When a prosthetic knee bends, this arm turns with the thigh and winds a spiral spring that later swings the shank forward. It pivots in an aluminium fork 5.6 thick, in a 5 mm bore on the knee's axis, and with x from there toward a 3 mm drive pin at 28.6, the spring's inner end is a straight 6.5 mm of strip, 1 thick and 8 wide, with its middle at (1.5, 1.5), heading 67° clockwise from x, and its lower edge 1.2 above the fork's floor. The end must be held square so that the spring bends evenly; the torque rises to 1.16 N m over 120° of travel, without oil, in 250 legs a year.

The arm rubs in an aluminium bore at every step without oil, so it is phosphor bronze. It is milled in one piece, because pivot, arm and jaws must stay true to each other.

The arm is 1 mm thick to fit under the strip. Its tip is forked round the drive pin with a 3.1 mm slot, open at the end, so small errors in radius don't bind. The pin pushes with 1.16/0.0286 = 41 N. A pivot 5 long and 0.06 slack in its bore keeps the arm on the axis.

Two jaws, each 3 thick and 7 high, stand on a hub of radius 7.5 and hold the strip over most of its width. Their slot is 1.5 wide and turned 4.4° from the strip, so the 1 mm strip bears on both walls, at opposite ends. That couple holds the end square without a clamp or a bend.

The part in CadQuery (millimetres):

```python
"""Spring arm. Turns with the thigh, under the spiral, and holds its inner end between two jaws.

z = 0 is the arm's underside, which runs 0.1 above the fork's floor.
"""

import math
import cadquery as cq

DRIVE_PIN_D = 3
DRIVE_PIN_R = 28.6
DRIVE_PIN_ANGLE = -28
ARM_THICK = 1
SPIRAL_THICK = 1
SPIRAL_BEND, SPIRAL_FIRST, SPIRAL_STEP, SPIRAL_HALVES = 4.5, 8.4, 0.8, 12
SPIRAL = [(6.5, 0, 0), (0, SPIRAL_BEND, -135), *((0, SPIRAL_FIRST + k * SPIRAL_STEP, -180) for k in range(SPIRAL_HALVES)), (0, SPIRAL_FIRST + SPIRAL_HALVES * SPIRAL_STEP, -90),
          (0, SPIRAL_BEND, 50), (4.5, 0, 0)]  # straight, radius, angle
SPIRAL_START, SPIRAL_TURN = (-4, 2), -95  # where its inner end begins, and how far the whole is turned
GRIP_SLOT, JAW, JAW_HIGH = 1.5, 3, 7  # each straight end is cocked in a slot and bears on both its walls; thickness and height of the jaws
SPRING_HUB = (7.5, 4)
SPRING_PIVOT = (5, 5)


def arm_plate(hub, root):
    """An arm along x from the knee's axis, forked round a drive pin."""
    tip = DRIVE_PIN_R + 1
    return (
        cq.Workplane("XY")
        .polyline([(0, -root), (tip, -3), (tip, 3), (0, root)])
        .close()
        .extrude(ARM_THICK)
        .edges("|Z and >X")
        .fillet(0.6)
        .union(cq.Workplane("XY").circle(hub).extrude(ARM_THICK))
        .cut(
            cq.Workplane("XY")
            .center(DRIVE_PIN_R + 2, 0)
            .slot2D(5 + DRIVE_PIN_D + 0.1, DRIVE_PIN_D + 0.1)
            .extrude(ARM_THICK)
        )
    )


def spring_jaws():
    """The middle of the slot between the spring arm's jaws, in that arm's own axes."""
    straight = SPIRAL[0][0]
    cock = math.degrees(math.atan((GRIP_SLOT - SPIRAL_THICK) / straight))
    return (
        cq.Workplane("XY", origin=(0, 0, ARM_THICK))
        .transformed(rotate=(0, 0, SPIRAL_TURN - DRIVE_PIN_ANGLE))
        .transformed(offset=(SPIRAL_START[0] + straight / 2, SPIRAL_START[1], 0), rotate=(0, 0, cock))
    )


pivot = cq.Workplane("XY").circle(SPRING_PIVOT[0] / 2 - 0.03).extrude(-SPRING_PIVOT[1])

jaws = (
    spring_jaws()
    .rect(SPIRAL[0][0], GRIP_SLOT + 2 * JAW)
    .extrude(JAW_HIGH)
    .edges("|Z")
    .fillet(1.5)
    .cut(spring_jaws().rect(2 * SPIRAL[0][0], GRIP_SLOT).extrude(JAW_HIGH))
)

result = arm_plate(*SPRING_HUB).union(pivot).union(jaws)
```
